I need the cross members for one end of a machine cabinet's welded steel frame, an upper and a lower one, the same part. They span between two 50.8 mm square posts whose facing sides are 928.4 mm apart, and mustn't stand out past the posts' faces.

Measure along the rail from mid-length. The upper one carries a heavy steel table on two pads, each 50 long by 36 across, at 190 either side. Reckon with 1 kN on each pad. A sheet cover goes on the outer face of both rails with M5 screws at 0 and 400 either side, at mid-height. It comes off for service, and nobody can get a spanner behind the rail. Indoor use. Two a machine, 24 a year.

The rail is a beam with two loads, and it gets welded to steel posts, so I take S235 square tube, 44.45 mm with a 3 mm wall, sawn square to 928.4.

Each pad stands 274 mm from the nearer post. Taken as simply supported, the moment is 1,000 × 274 = 274 N m. With a section modulus of about 6,200 mm³ that is 44 MPa, so the wall has plenty in hand for an uneven floor.

The outer corners have a 4 mm radius, which leaves 36.4 mm of flat for the 36 mm pads. Centred on the posts, the tube lies 3.2 mm behind their faces.

For the cover, three 7 mm holes go through the outer wall only, for M5 rivet nuts, which are set from outside. They lie at mid-height, where bending stresses the wall least. The frame is painted after welding.

The model, in build123d:

```python
"""Frame end rail. It runs along z from one end, so mid-length lies at z = 464.2; its outer face looks toward -x."""

from build123d import *

XN = (-1, 0, 0)
IN2 = 50.8
RIVET_NUTS = {4: (6, 9, 10, 4.5), 5: (7, 10, 12, 5.5)}
WIDTH = 1030
POST, RAIL, TUBE_R = IN2, 44.45, 4
TUBE_WALL = 3
BAY_Y = WIDTH / 2 - POST
COVER_SCREWS = (-400, 0, 400)
HIGH = (Align.CENTER, Align.CENTER, Align.MAX)


def facing(points, way):
    return Locations(*[Plane(point, z_dir=way).location for point in points])


def holes(points, way, d, depth):
    """Holes into a face that looks along way."""
    with facing(points, way):
        Cylinder(d / 2, depth, align=HIGH, mode=Mode.SUBTRACT)


def rivet_nut_holes(points, way, m):
    holes(points, way, RIVET_NUTS[m][0], TUBE_WALL)


def box_tube(w, h, length, wall=TUBE_WALL):
    with BuildSketch() as section:
        RectangleRounded(w, h, TUBE_R + wall - TUBE_WALL)
        RectangleRounded(w - 2 * wall, h - 2 * wall, TUBE_R - TUBE_WALL, mode=Mode.SUBTRACT)
    extrude(section.sketch, amount=length)


with BuildPart() as rail:
    box_tube(RAIL, RAIL, 2 * BAY_Y)
    rivet_nut_holes([(-RAIL / 2, 0, BAY_Y + y) for y in COVER_SCREWS], XN, 5)

result = rail.part
```
